Both ends of a robot's upper arm need a fitting that joins a round tube to a cast joint housing. Measure from the housing's flat face, z = 0, toward the tube.

- Housing: 118 mm face with a pilot bore of 92 mm, 3 mm deep. Twelve M4 threads on a 102 mm circle, every 30 degrees from 15. A 3 mm dowel at 30 degrees on that circle stands out 2 mm.
- Tube: aluminium, 92 mm outside, 3 mm wall, sawn end at z = 6.4. It has a 4.5 mm cross hole at z = 11, at 0 degrees. Length and twist are set in a jig.
- Leads with plugs up to 13.4 mm across pass through.
- Up to 150 N m in bending or torsion.
- The joint housing must come off for service.
- Visible, touched and wiped with oily cloths.
- 600 a year.

Welding would soften the tube and pull it out of line, so tube and collar are bonded. The collar is turned from 6061 tube. Its 92.3 mm socket leaves 0.15 mm of glue all round over about 30 mm. At 150 N m of torsion the glue sees 150,000 / (46 x 8,800) = 0.4 MPa. A reamed 4 mm cross hole takes a pin that secures the bond.

Toward the housing there is a 91.92 mm pilot and a 118 mm flange, 14 mm thick. Twelve M4 screws share the bending, about 490 N on the worst one. Their 7.5 mm counterbores run down through the cone to leave 8 mm under the heads, so the screws go in alongside the tube. The cone starts at 45 degrees where they come out, then tapers to 94.4 mm. Tumbling breaks the counterbores' edges.

A 4 mm blind hole near the joint face takes a lever for service.

The model, in build123d:

```python
"""Upper collar."""

import math
from collections import namedtuple
from types import SimpleNamespace
from build123d import *

CAST_SLIP = 0.08
TUBE_BOND = 0.3
LEAD_IN = 0.5
GAP = 1
EDGE_BREAK = 0.3                               # turned edges that a hand meets
PITCH = {2.5: 0.45, 3: 0.5, 4: 0.7, 5: 0.8, 6: 1, 8: 1.25, 12: 1.75}
CLEAR = {2.5: 2.9, 3: 3.4, 4: 4.5, 5: 5.5, 6: 6.6, 8: 9}
HEAD_ROOM = {2.5: 5.2, 3: 6.2, 4: 7.5, 5: 9.5, 6: 11, 8: 14}
Plug = namedtuple("Plug", "name poles pitch drill length width height amps")
PLUGS = {p.name: p for p in (Plug("Large plug", 2, 6, 2.2, 10, 12, 6, "30 A, 60 A peak"), Plug("Small plug", 2, 3, 1, 7, 6, 4.5, "10 A, 15 A peak"),
                             Plug("Large motor plug", 3, 5, 1.6, 9, 15, 8, "20 A"), Plug("Small motor plug", 3, 2.5, 1, 7, 8, 5, "6 A"),
                             Plug("Brake plug", 2, 2, 0.7, 6, 5, 4, "2 A"), Plug("Signal plug", 3, 1.25, 0.5, 5, 5.5, 3.2, "3 A"))}
LARGE = SimpleNamespace(
    name="Large", screw=4, fine=3, rated=130, peak=150,
    barrel=122, cast_bore=113, end=-62, branch=118, reach=66, rim=50, rim_slope=11,
    seat=-20, ring_top=-9, pilot=85, lug_r=49, lug_in=44, lug_top=32, lug_w=11, lug_angles=(45, 135, 225, 315),
    gear_d=110, spline_d=85, mesh_d=63.5, out=-64, race=(-56, -33), gear_back=-30, gear_recess=80, cam_back=-44,
    gear_circle=102, gear_angles=range(0, 360, 30), gear_screw=45, out_circle=77, out_count=16, out_screw=16, o_ring=(86, 2), flange_o_ring=(65, 1.5),
    spigot=90, spigot_end=-74, band_seat=114, lip=116, radial=5, radial_screw=12, radial_hole=5.5, radial_room=9, radial_grip=3, dowel_r=41.5, dowel_angle=22.5, mouth=76,
    plate=5, step=1.5, hub=46, seal=(25, 32, 4), nose_seal=(22, 28, 4), nose_tip=19.8, bearing=(25, 37, 7), tail=(17, 23, 4),
    stator=(76, 44, -22, 17), rotor_seat=30, rotor=(-16, 11), shaft_bore=19, flat=0.8, cam_press=0.026, case=84, case_in=20, case_back=30,
    brake=(71, 19), brake_circle=65, brake_screw=25, lead_r=33, lead_way=8, shaft_end=58, tube=(18, 14),
    hub_seat=29, disc_seat=16, code_disc=34.5, pole_ring=(37.5, 43), pole=1.5, board=86, board_hole=(18, 15), board_z=70, spacer_r=39, plug_in=14, plug_out=30,
    register=114.6, cap_wall=2.5, cap_recess=(8, 3), groove=(5.6, 2.2, 1.1), wire=2.6, signal_lane=3, motor_lead=2)
SMALL = SimpleNamespace(
    name="Small", screw=3, fine=2.5, rated=14, peak=30,
    barrel=77, cast_bore=70, end=-38, branch=75, reach=59, rim=32, rim_slope=14,
    seat=-11.5, ring_top=-3.5, pilot=55, lug_r=31.5, lug_in=28, lug_top=16.5, lug_w=8, lug_angles=(60, 180, 300),
    gear_d=70, spline_d=50, mesh_d=35.6, out=-40, race=(-34, -20), gear_back=-17.5, gear_recess=48, cam_back=-27,
    gear_circle=64, gear_angles=[22.5 + a for a in range(0, 360, 45)], gear_screw=30, out_circle=44, out_count=8, out_screw=12, o_ring=(52, 1.5), flange_o_ring=(37, 1),
    spigot=66, spigot_end=-51, band_seat=73, lip=72.8, radial=3, radial_screw=8, radial_hole=3.6, radial_room=6.5, radial_grip=1.5, dowel_r=29.5, dowel_angle=22.5, mouth=60,
    plate=3, step=1.5, hub=31, seal=(17, 23, 3), nose_seal=(15, 21, 3), nose_tip=12.9, bearing=(17, 26, 5), tail=(10, 15, 4),
    stator=(50, 30, -9, 9), rotor_seat=20, rotor=(-6, 6), shaft_bore=12, flat=0.5, cam_press=0.022, case=54, case_in=11, case_back=19,
    brake=(39, 13), brake_circle=33, brake_screw=20, lead_r=21, lead_way=5, shaft_end=38.5, tube=(11, 8),
    hub_seat=22, disc_seat=9.4, code_disc=29.5, pole_ring=(32, 37), pole=1.28, board=56, board_hole=(12, 9), board_z=49, spacer_r=23.5, plug_in=8, plug_out=18,
    register=71.4, cap_wall=2, cap_recess=(6, 2.5), groove=(4, 1.4, 0.5), wire=1.8, signal_lane=1.7, motor_lead=1.2)
READ_GAP = 1.3
CASE_PILOT, WASHER_T, SHIM_T = 2.5, 1, 0.5                 # the front bearing's wave washer as fitted; the rear bearing's shim, picked to leave its outer ring no end play
NOSE_LENGTH = 5
for m in (LARGE, SMALL):
    m.socket_end = m.end - GAP                             # end face of the link that takes the output
    m.radial_z = (m.socket_end + m.spigot_end) / 2
    m.out_angles = [(k + 0.5) * 360 / m.out_count for k in range(m.out_count)]
    m.plate_back = m.gear_back + m.plate
    m.front_bearing = m.plate_back + CASE_PILOT - m.bearing[2]
    m.rear_bearing = m.case_back - SHIM_T - m.bearing[2]
    m.seal_z = m.front_bearing - WASHER_T - 1 - m.seal[2]
    m.nose_z = m.out - NOSE_LENGTH                         # floor of the output flange's recess for the shaft's nose
    m.brake_seat = m.case_back + 2                         # the shaft's shoulder for the brake's hub
    m.shaft_tip = m.bearing[0] - 1                         # shaft ends, for the cam and the brake
    m.tail_z = m.shaft_end + 1
    m.hub_low = m.case_back + m.brake[1] + 0.5
    m.magnet_top = m.board_z - READ_GAP
    m.cup_z = m.tail_z + m.tail[2] - 2.5                   # the encoder hub's shoulder for the motor's ring
    m.power_plug, m.motor_plug = PLUGS[f"{m.name} plug"], PLUGS[f"{m.name} motor plug"]
DOWEL = 3
BRANCH_PILOT = 92
BRANCH_PILOT_DEPTH = 3
BRANCH_CIRCLE = 102
BRANCH_ANGLES, BRANCH_DOWEL_ANGLE = range(15, 360, 30), 30
UPPER_TUBE, UPPER_WALL, COLLAR_FLANGE, COLLAR_WAIST, COLLAR_LENGTH, COLLAR_GRIP, COLLAR_FLOOR = 92, 3, 14, 108, 37, 8, 6      # a steeper waist where the counterbores come out
TUBE_PIN, COLLAR_PIN_Z = 4, 11                             # a pin secures each bonded end of a tube, at 0 degrees
Drilling = namedtuple("Drilling", "at along d depth kind through sink countersink pitch", defaults=("plain", True, None, 0, 0))
UP, DOWN = Vector(0, 0, 1), Vector(0, 0, -1)


def sin(angle):
    return math.sin(math.radians(angle))


def cos(angle):
    return math.cos(math.radians(angle))


def on_circle(r, angle, z=0):
    return Vector(r * cos(angle), r * sin(angle), z)


def corners(profile):
    """A turned profile (diameter, z[, chamfer]) as points (radius, z)."""
    points, out = [Vector(p[0] / 2, p[1]) for p in profile], []
    for k, p in enumerate(points):
        sides = (points[k - 1], points[(k + 1) % len(points)])
        out += [p + (q - p).normalized() * profile[k][2] for q in sides] if len(profile[k]) > 2 else [p]
    return [(p.X, p.Y) for p in out]


def turned(profile):
    """The half section of a round piece, to be revolved about Z."""
    return Face(Wire.make_polygon([(r, 0, z) for r, z in corners(profile)]))


def core_size(hole):
    """Diameter and full depth of the drill that goes before the tap or reamer."""
    pitch = hole.pitch or PITCH.get(hole.d)
    if hole.kind == "tap":
        return round(hole.d - pitch, 2 if hole.d < 3.5 else 1), hole.depth + (0 if hole.through else 2 * pitch)
    if hole.kind == "ream":
        return hole.d - 0.2, hole.depth + (0 if hole.through else 0.6)
    return hole.d, hole.depth


def drill(holes):
    """Cuts the holes into the piece that is being built."""
    cutters = []
    for hole in holes:
        core, deep = core_size(hole)
        mouth = [(hole.d, 0.5)]
        if hole.sink:
            wide, low = hole.sink
            edge = [(hole.countersink, -low), (hole.d, (hole.d - hole.countersink) / 2 - low)] if hole.countersink else [(hole.d, -low)]
            mouth = [(wide, 0.5), (wide, -low), *edge]
        floor = [(0, -deep)] if hole.through else [(core, -hole.depth)] * (core < hole.d) + [(core, -deep)] * (deep > hole.depth) + [(0, -deep - 0.3 * core)]
        cutter = Solid.revolve(turned([(0, mouth[0][1]), *mouth, (hole.d, -hole.depth), *floor]), 360, Axis.Z)
        cutters.append(cutter.moved(mouth_of(hole)))
    if cutters:
        add(cutters, mode=Mode.SUBTRACT)


def mouth_of(hole, depth=0):
    """The hole's mouth, or a place so deep below it: z points out of the hole."""
    return Location(Plane(origin=Vector(hole.at) + Vector(hole.along) * depth, z_dir=-Vector(hole.along)))


def circle_of(diameter, angles, z, along, d, depth, **how):
    return [Drilling(on_circle(diameter / 2, a, z), along, d, depth, **how) for a in angles]


def radial(diameter, angles, z, d, depth, **how):
    return [Drilling(on_circle(diameter / 2, a, z), on_circle(-1, a), d, depth, **how) for a in angles]


def upper_collar_profile():
    back, bore, seat = 0.5 - BRANCH_PILOT_DEPTH, UPPER_TUBE - 2 * UPPER_WALL - 2, UPPER_TUBE + TUBE_BOND
    return [(bore, back, LEAD_IN), (BRANCH_PILOT - CAST_SLIP, back, LEAD_IN), (BRANCH_PILOT - CAST_SLIP, 0), (LARGE.branch, 0, LEAD_IN), (LARGE.branch, COLLAR_FLANGE),
            (COLLAR_WAIST, COLLAR_FLANGE + (LARGE.branch - COLLAR_WAIST) / 2), (UPPER_TUBE + 2.4, COLLAR_LENGTH, EDGE_BREAK), (seat, COLLAR_LENGTH, 0.3), (seat, COLLAR_FLOOR), (bore, COLLAR_FLOOR)]


def upper_collar_screws():
    return circle_of(BRANCH_CIRCLE, BRANCH_ANGLES, COLLAR_LENGTH, DOWN, CLEAR[LARGE.screw], COLLAR_LENGTH, sink=(HEAD_ROOM[LARGE.screw], COLLAR_LENGTH - COLLAR_GRIP))


def upper_collar_dowel():
    return circle_of(BRANCH_CIRCLE, [BRANCH_DOWEL_ANGLE], 0, UP, DOWEL + 0.1, 3, through=False)


def upper_collar_radials():
    """The pry hole, and the hole of the tube's pin."""
    wall = (LARGE.branch - UPPER_TUBE) / 2
    return radial(LARGE.branch, [180], 3.5, 4, 5, through=False) + radial(LARGE.branch, [0], COLLAR_PIN_Z, TUBE_PIN, wall + 0.5, kind="ream")


profile = upper_collar_profile()
holes = upper_collar_screws() + upper_collar_dowel() + upper_collar_radials()

with BuildPart() as piece:
    revolve(turned(profile), Axis.Z)
    drill(holes)

result = piece.part
```
